Three cameras ride side by side on the front of a cart, gripped between a lower and an upper plate 40 mm apart. One design should serve as both, which makes 30,000 a year.

Each camera has an M4 thread, 8 deep, above and below on one vertical axis. About that axis its body reaches 17 mm to either side, 17 forward and 19 back. The right camera looks 32° to the right, the middle one ahead and the left one 42° to the left, and each must be adjustable by a few degrees. Hexagonal M4 spacers, 7 mm across, keep the plates apart. From above, a 1/4-20 screw ties the lower plate to the mount under it, with a head 11 mm wide on top. Cameras and lenses weigh 0.5 kg; bumps reach 3 g, and rain is possible.

A flat plate held by one screw per camera lets each camera turn about its own thread until the screw is tight, so the angles need no features of their own. The second plate grips the camera from above and keeps it from twisting loose.

Turned by 42°, a body reaches 25.5 mm from its axis, so the plate is 56 deep. Camera holes at −64, 2 and 66 from the middle leave gaps for the spacers, and the plate is 200 long. Of the four spacer holes, the outer two stand near the back edge and the inner two near the front one, out of the cameras' way.

The 6.6 hole for the mount is at −31, halfway between two cameras, where its screw head is free. In the upper plate it stays empty, which is cheaper than a second die.

The load is small: about 0.7 N m in a bump, or 10 MPa across that hole and the spacer hole beside it. The 3 mm is there for stiffness, and an M4 × 8 screw still gets 5 mm of thread. The 5052 sheet needs no paint.

The part in CadQuery (millimetres):

```python
"""Camera plate."""

import cadquery as cq

BAR_AT = (-62, -26, 898)
BAR_HALF = (100, 28)
BAR_T = 3
CAMERAS = [(-64, -32, 34), (2, 0, 62), (66, 42, 58)]  # place on the bar, turn to the left, lens length

LINK_X = BAR_AT[0] - 2
BAR_POSTS = [(-94, 21), (-30, -21), (32, -21), (94, 21)]
HEAD_L = 38
HEAD_THREAD = 9
TRIPOD_HOLE = (LINK_X - HEAD_L + HEAD_THREAD - BAR_AT[0], 0)

plate = (
    cq.Workplane("XY")
    .box(2 * BAR_HALF[0], 2 * BAR_HALF[1], BAR_T, centered=(True, True, False))
    .edges("|Z")
    .fillet(4)
    .faces(">Z")
    .workplane(origin=(0, 0, BAR_T))
    .pushPoints(BAR_POSTS + [(c[0], 0) for c in CAMERAS])
    .hole(4.5)
    .pushPoints([TRIPOD_HOLE])
    .hole(6.6)
)

result = plate
```
